In a robot's forearm, a motor drives the wrist through three spur gears in a row. This is the middle one. Heights are from the lower face of the neighbours' teeth.
- Pinion: 24 teeth, centre 117.5 mm away; wheel: 64 teeth, 167.5 mm away on the opposite side. Both are module 2.5, 20°, 22 mm wide.
- Bearing: 3205, 25 × 52 × 20.6, on a fixed pin, from 1.4 to 22. Below it the pin is Ø32.
- Casting below: a Ø64 boss at −12. Cover above: 28.8.
- Wrist's reducer below: its case is Ø262 about the wheel's centre, with its top at −4.
- Motor torque: 20 N m, 50 N m at peak, both ways; idler at about 1,000 rpm.
- Runs in grease; 150 a year.

The centre distances leave one tooth count: 117.5 × 2 / 2.5 − 24 = 70, and the wheel's side agrees. The tip circle is Ø180.

At peak the pinion pushes with 50 N m / 30 mm = 1.67 kN, which over a 22 mm face is about 70 MPa at the tooth's root. That is little, but every tooth is bent both ways in each turn and rubs on two gears. So I take 16MnCr5, hobbed and then case hardened. A little extra backlash takes up the distortion from hardening.

The bearing is nearly as wide as the teeth and would leave only 1.4 mm of shoulder under it. A Ø70 hub standing 4 mm out below makes that 5.4 mm, and still clears the boss by 8. The reducer's case is nearer: the teeth pass 4 mm above it, and the hub, which ends level with its top, stays 167.5 − 35 − 131 = 1.5 mm outside its rim. So the hub can't grow wider, even at this length: it would rub on the case. The shoulder's bore is Ø46, so it holds the outer ring only and stays clear of the pin. The bearing's seat is ground after hardening, for a press fit of 0.025 mm.

The model, in CadQuery:

```python
"""Idler."""

import math
import cadquery as cq

SLIP = 0.04
LEAD_IN = 0.8
BEARINGS = {"6205": (25, 52, 15), "6207": (35, 72, 17), "6208": (40, 80, 18), "3205": (25, 52, 20.6), "32012": (60, 95, 23), "32016": (80, 125, 29), "NU2217": (85, 150, 36)}
RACE_GRIP = {"6205": 0.04, "6207": 0.05, "6208": 0.05, "3205": 0.025, "32012": 0.05, "32016": 0.05, "NU2217": 0.05}  # interference of the outer rings; the first three sit in aluminium
RACE_SEATS = {size: race - RACE_GRIP[size] for size, (_, race, _) in BEARINGS.items()}
module, width = 2.5, 22
IDLER_TEETH, BACKLASH = 70, 0.08  # backlash in modules, on each wheel


def polar(r, angle):
    return r * math.cos(angle), r * math.sin(angle)


def gear_outline(module, teeth):
    """Involute teeth of 20 degrees with the hob's root fillet; a gap lies on +x."""
    pitch_r, angle, tip_r = module * teeth / 2, math.radians(20), 0.25 * module
    half = module * (math.pi / 2 + BACKLASH) / 2
    deep = 1.25 * module - tip_r
    side = half - deep * math.tan(angle) - tip_r / math.cos(angle)
    flank = []
    for normal in map(math.radians, (90, 50, 32, 24)):
        u, v = deep / math.tan(normal) + tip_r * math.cos(normal), pitch_r - deep - tip_r * math.sin(normal)
        flank.append((math.hypot(u, v), (side - deep / math.tan(normal)) / pitch_r + math.atan2(u, v)))
    for r in (pitch_r + module * k for k in (-0.45, 0, 0.5, 1)):
        roll = math.acos(pitch_r * math.cos(angle) / r)
        flank.append((r, half / pitch_r - math.tan(angle) + angle + math.tan(roll) - roll))
    pitch = 2 * math.pi / teeth
    outline = cq.Workplane("XY").moveTo(*polar(*flank[0]))
    for k in range(teeth):
        rise = [polar(r, k * pitch + a) for r, a in flank]
        fall = [polar(r, (k + 1) * pitch - a) for r, a in flank[::-1]]
        after = polar(flank[0][0], (k + 1) * pitch + flank[0][1])
        outline = (
            outline.spline(rise[1:], includeCurrent=True)
            .lineTo(*fall[0])
            .spline(fall[1:], includeCurrent=True)
            .lineTo(*after)
        )
    return outline.close()


hub_r, hub_z = 70 / 2, -4
tip_r = (module * (IDLER_TEETH + 2) + SLIP) / 2
bore_r, seat_r = 46 / 2, RACE_SEATS["3205"] / 2
seat_z = width - BEARINGS["3205"][2]

blank = (
    cq.Workplane("XZ")
    .polyline([
        (hub_r - LEAD_IN, hub_z),
        (hub_r, hub_z + LEAD_IN),
        (hub_r, 0),
        (tip_r - LEAD_IN, 0),
        (tip_r, LEAD_IN),
        (tip_r, width - LEAD_IN),
        (tip_r - LEAD_IN, width),
        (seat_r + LEAD_IN, width),
        (seat_r, width - LEAD_IN),
        (seat_r, seat_z),
        (bore_r + LEAD_IN, seat_z),
        (bore_r, seat_z - LEAD_IN),
        (bore_r, hub_z + LEAD_IN),
        (bore_r + LEAD_IN, hub_z),
    ])
    .close()
    .revolve(360, (0, 0), (0, 1))
)

# Teeth from z = 0 to width, with the hub and bore of the blank.
hub = cq.Workplane("XY", origin=(0, 0, hub_z)).circle(hub_r + 1).extrude(-hub_z)
result = gear_outline(module, IDLER_TEETH).extrude(width).union(hub).intersect(blank)
```
